- The load deck of a toy car, on top of its chassis tub.
- Datum: the tub's rim, midway between the axles; y forward, z up.
- Tub: rim 70 x 121 mm outside, walls 2 mm; post tops at x ±22.5, y ±51, z -7.5, screwed from below with 2.3 mm screws.
- Power bank 51 x 106 x 25 mm, 210 g, from y -66 to 40, on 1 mm pads; it slides out over the tail. Rubber bands cross it at y -48 and -5. In a wall hit it pushes forward with 57 N.
- Nose: 64.6 mm wide, walls 2 mm, front at y 99, chin at z -6 and open below; 2.3 mm screws from above at x ±38.2, y 31 and 54.
- Guardrail feet at x ±51, ending at z 10.2: 4.8 mm at y 66 and -92, each with a 2 mm screw from below; 3.6 mm at y 30 and -20, without screws. A roll puts about 120 N on them.
- A plug 23 x 8.2 mm passes up at x 45; a 4 mm lead enters mid-tail at z -8.
- Lamp strip 48 x 11.4 x 1 mm, upright at y 92.6, centre z 5.5.
- 5,000 a year.

Rolls come in through the rail's feet, so the bed is moulded in tough polycarbonate, with 2 mm floor and walls. Collars stop each foot inward, forward and back. They are open outward, where the rail is laid in, so a 2 mm screw from below holds each 4.8 mm foot; the 3.6 mm feet only stand in their collars, with 0.56 mm of play.

Ribs frame the bank with 0.6 mm of play. The front stop is 40 mm wide, 1.4 mm thick and 4 mm high: 57 N at 3 mm bends it to 57 x 3 / (40 x 1.4² / 6) = 13 MPa. The tail wall is notched down to 3.5 mm above the floor, lower than the stops, so a bank lifted over them slides straight out.

The bands loop on four hooks under the floor. A window over each hook's toe lets the mould form it without a slide. A slot of 9.4 x 24.5 mm passes the plug, and two grooved posts take the lamp strip from above. Pilots are 1.95 mm, wide for a 2.3 mm screw, because polycarbonate cracks when it is wedged.

CAD program (CadQuery, mm):

```python
"""Bed. Here z = 0 is the ground, and the tub's rim, the brief's datum, lies at z = 115."""

from math import radians, tan
import cadquery as cq

WALL = 2
RIB = 1.4
DRAFT, RIB_DRAFT = 1.0, 0.6
BOSS_D = 5.2
LONG_SCREW = 2
HARD_PILOT = 1.95
TUB_TOP = 115
SHELF_Y = 60.5
BED_SCREW = (22.5, 51)
TOWER_TOP = 107.5
BED_X, BED_TAIL, BED_FRONT, BED_LOW, BED_TOP, BED_R = 55.3, -98, 72, 107, 125, 6
BED_FLOOR = TUB_TOP + WALL
APRON_X = 23
LEAD_D = 4
LEAD_Z = BED_LOW
TAIL_NOTCH = (38, 34.4, 120.5)
HOOK_X = 48.5
HOOK_LOW = 102
BAND_Y = (-48, -5)
CAMERA_LEAD_X = 45
PLUG_SLOT, LAMP_WAY_X, LAMP_WAY_Z = (9.4, 1, 25.5), -8, 113  # the slot's width and ends, which pass the camera's plug; the way of the lamp's wires
BANK_SIZE, BANK_TAIL = (51, 106, 25), -66
NOSE_X = 32.3
NOSE_FRONT = 99
NOSE_SCREWS_Y = (31, 54)
NOSE_SCREW_X = 38.2
LAMP_Z = 120.5
LAMP_BACK = NOSE_FRONT - 6.5
CHIN_Z = 109
RAIL_X = 51
RAIL_D = 4
PEG_LOW = (66, 145)
RAIL_POSTS, RAIL_STAYS, RAIL_FOOT, FOOT_D, COLLAR_TOP = (PEG_LOW[0], -92), (30, -20), 125.2, 4.8, 127.5
X, Y, Z = (1, 0, 0), (0, 1, 0), (0, 0, 1)
DOWN = (0, 0, -1)
SIDES = (-1, 1)


def lean(height, draft=DRAFT):
    return abs(height) * tan(radians(draft))


def block(x0, x1, y0, y1, z0, z1, r=0, draft=0):
    """A block with these sizes at z0; with draft it narrows toward z1, with negative draft it widens."""
    grow = lean(z1 - z0, -draft) if draft < 0 else 0
    if draft < 0:
        z0, z1 = z1, z0
    outline = cq.Sketch().rect(abs(x1 - x0) + 2 * grow, abs(y1 - y0) + 2 * grow)
    if r:
        outline = outline.vertices().fillet(r + grow)
    solid = cq.Workplane("XY").placeSketch(outline).extrude(abs(z1 - z0), taper=abs(draft))
    if z1 < z0:
        solid = solid.rotate((0, 0, 0), X, 180)
    return solid.translate(((x0 + x1) / 2, (y0 + y1) / 2, z0))


def prism(points, y0, y1):
    """An outline of (x, z), extruded from y0 toward the tail to y1."""
    return cq.Workplane("XZ", origin=(0, y0, 0)).polyline(points).close().extrude(y0 - y1)


def turned(profile, at=(0, 0, 0), along=Z):
    """A closed profile of (radius, height), revolved about an axis."""
    plane = cq.Plane(origin=at, xDir=X, normal=cq.Vector(X).cross(cq.Vector(along)))
    return cq.Workplane(plane).polyline(profile).close().revolve(360, (0, 0, 0), (0, 1, 0))


def boss(d, at, height, along=Z, draft=DRAFT):
    """A round boss or core pin, d across at its tip, that rises from at."""
    return turned([(0, 0), (d / 2 + lean(height, draft), 0), (d / 2, height), (0, height)], at, along)


def pilot(at, depth, along, d=HARD_PILOT):
    """A screw's pilot hole with its lead-in and draft."""
    mouth = d / 2 + 0.03
    return turned([(0, 0), (mouth + 0.25, 0), (mouth, 0.25), (mouth - lean(depth, RIB_DRAFT), depth), (0, depth)], at, along)


def paddle(tip, root, length):
    """An outline that is round about the origin and runs out along -x to a straight root; tip and root are half widths."""
    return (
        cq.Workplane("XY")
        .moveTo(0, -tip)
        .threePointArc((tip, 0), (0, tip))
        .lineTo(-length, root)
        .lineTo(-length, -root)
        .close()
    )


CORNERS = [(sx, sy) for sy in SIDES for sx in SIDES]
APRON_IN = APRON_X - WALL


def bed_block(wall, z0, z1, draft):
    return block(-BED_X + wall, BED_X - wall, BED_TAIL + wall, BED_FRONT - wall, z0, z1, BED_R - wall, draft)


def hook_window(side, y):
    """The opening over a hook's toe."""
    return block(side * (HOOK_X - 3.8), side * (HOOK_X - 0.7), y - 2.1, y + 2.1, HOOK_LOW + 2, BED_FLOOR + 1, draft=-RIB_DRAFT)


NOSE_IN, NOSE_PILOT = NOSE_X - WALL, 7.7
LAMP_FLANGE, FLANGE_T = NOSE_FRONT - WALL - 0.25, 1.2
STRIP_SIZE = (48, 11.4, 1)


def lamp_way():
    """The slit through tongue and skirt, into which the lamp's wires are laid from below."""
    return block(LAMP_WAY_X - 0.9, LAMP_WAY_X + 0.9, BED_FRONT - WALL - 1, NOSE_FRONT, BED_LOW - 1, LAMP_WAY_Z + 1, draft=RIB_DRAFT)


bed = (
    bed_block(0, BED_TOP, BED_LOW, RIB_DRAFT)
    .cut(bed_block(WALL, BED_TOP, BED_FLOOR, RIB_DRAFT))
    .cut(bed_block(WALL - 0.1, BED_LOW, TUB_TOP, RIB_DRAFT))
)

# tail: the notch over which the bank slides out, and the upper half of the supply lead's hole
notch = [(-TAIL_NOTCH[1], TAIL_NOTCH[2]), (TAIL_NOTCH[1], TAIL_NOTCH[2]), (TAIL_NOTCH[0] + 0.8, BED_TOP + 1), (-TAIL_NOTCH[0] - 0.8, BED_TOP + 1)]
bed = bed.cut(prism(notch, BED_TAIL + 4, BED_TAIL - 1))
bed = bed.cut(boss(LEAD_D + 0.2, (0, BED_TAIL - 1, LEAD_Z), WALL + 2, Y, 0))

# front: the gap for the nose, the tongue under it, and two posts into whose grooves the lamp's strip slides, down to two rests
bed = bed.cut(block(-NOSE_X - 0.2, NOSE_X + 0.2, BED_FRONT - 3, BED_FRONT + 1, BED_FLOOR, BED_TOP + 1, draft=-DRAFT))
bed = bed.union(block(-NOSE_IN + 0.3, NOSE_IN - 0.3, BED_FRONT - 1.4, NOSE_FRONT - WALL - 0.3, CHIN_Z + WALL, CHIN_Z, 2.2, 3))
end = STRIP_SIZE[0] / 2
for s in SIDES:
    bed = (
        bed.union(block(s * (end - 1.2), s * (end + 1.8), LAMP_BACK - 1.5, LAMP_FLANGE - FLANGE_T - 0.2, LAMP_Z + 5, CHIN_Z + 1, draft=-RIB_DRAFT))
        .cut(block(s * (end - 2), s * (end + 0.1), LAMP_BACK + 0.05, LAMP_BACK + STRIP_SIZE[2] + 0.15, LAMP_Z - STRIP_SIZE[1] / 2, LAMP_Z + 6, draft=-RIB_DRAFT))
        .union(block(s * end / 2 - RIB / 2, s * end / 2 + RIB / 2, LAMP_BACK - 1.5, LAMP_BACK + 2.5, LAMP_Z - STRIP_SIZE[1] / 2, CHIN_Z + 1, draft=-RIB_DRAFT))
        .union(block(s * end - RIB / 2, s * end + RIB / 2, BED_FRONT - 1, LAMP_BACK - 1, BED_FLOOR - 0.5, CHIN_Z + 1, draft=-RIB_DRAFT))
    )
bed = bed.cut(lamp_way())

# the bank's cradle
bank_x, bank_front = BANK_SIZE[0] / 2 + 0.6, BANK_TAIL + BANK_SIZE[1] + 0.6
for s in SIDES:
    bed = bed.union(block(s * bank_x, s * (bank_x + RIB), BANK_TAIL + 24, 16, BED_FLOOR + 5.5, BED_FLOOR - 0.5, draft=-DRAFT))
for y0, y1 in ((bank_front, bank_front + RIB), (BANK_TAIL - 0.6 - RIB, BANK_TAIL - 0.6)):
    bed = bed.union(block(-20, 20, y0, y1, BED_FLOOR + 4, BED_FLOOR - 0.5, draft=-DRAFT))

for sx, sy in CORNERS:
    x, y = sx * BED_SCREW[0], sy * BED_SCREW[1]
    bed = (
        bed.union(boss(BOSS_D, (x, y, TUB_TOP + 0.5), TUB_TOP + 0.5 - TOWER_TOP, DOWN))
        .cut(pilot((x, y, TOWER_TOP), TUB_TOP - TOWER_TOP, Z))
        .union(block(sx * (APRON_IN + 0.5), sx * 30, sy * (SHELF_Y - WALL - 0.2), sy * (SHELF_Y - WALL - 0.2 - RIB), TUB_TOP - 2, TUB_TOP + 0.5, draft=-DRAFT))
    )

for s in SIDES:
    for y in RAIL_POSTS + RAIL_STAYS:
        r = (FOOT_D if y in RAIL_POSTS else RAIL_D) / 2 + 0.08
        seat = (
            paddle(r, r + 0.4, 5)
            .extrude(COLLAR_TOP - RAIL_FOOT)
            .rotate((0, 0, 0), Z, 90 + 90 * s)
            .translate((s * RAIL_X, y, RAIL_FOOT))
        )
        bed = bed.union(boss(7.4, (s * RAIL_X, y, BED_FLOOR - 0.5), COLLAR_TOP - BED_FLOOR + 0.5, draft=RIB_DRAFT))
        bed = bed.cut(seat)
        bed = bed.cut(block(s * (RAIL_X + 1), s * BED_X, y - 4, y + 4, RAIL_FOOT, COLLAR_TOP))  # no feather edges at the collar's mouth
        bed = bed.cut(boss(LONG_SCREW + 0.2, (s * RAIL_X, y, RAIL_FOOT), RAIL_FOOT - (TUB_TOP if y in RAIL_POSTS else BED_FLOOR), DOWN, RIB_DRAFT))
    for y in NOSE_SCREWS_Y:
        bed = bed.union(boss(BOSS_D, (s * NOSE_SCREW_X, y, TUB_TOP + 0.5), 6, DOWN))
        bed = bed.cut(pilot((s * NOSE_SCREW_X, y, BED_FLOOR), NOSE_PILOT, DOWN))
    for y in BAND_Y:
        toe = [(s * (HOOK_X + 1.1), HOOK_LOW + 2), (s * (HOOK_X - 3.4), HOOK_LOW + 2), (s * (HOOK_X - 3.4), HOOK_LOW + 1.2), (s * (HOOK_X - 1), HOOK_LOW), (s * (HOOK_X + 0.6), HOOK_LOW)]
        bed = (
            bed.union(block(s * (HOOK_X - 0.9), s * (HOOK_X + 1.1), y - 1.8, y + 1.8, HOOK_LOW + 1, TUB_TOP + 0.5, draft=-RIB_DRAFT))
            .union(prism(toe, y + 1.8, y - 1.8))
            .union(block(s * (HOOK_X + 0.5), s * (BED_X - 1), y - RIB / 2, y + RIB / 2, BED_LOW + 0.4, TUB_TOP + 0.5, draft=-RIB_DRAFT))
            .cut(hook_window(s, y))
        )

# the camera's plug is passed up through this slot, beside the tub
bed = bed.cut(block(CAMERA_LEAD_X - PLUG_SLOT[0] / 2, CAMERA_LEAD_X + PLUG_SLOT[0] / 2, *PLUG_SLOT[1:], TUB_TOP, BED_FLOOR, 1))

result = bed
```
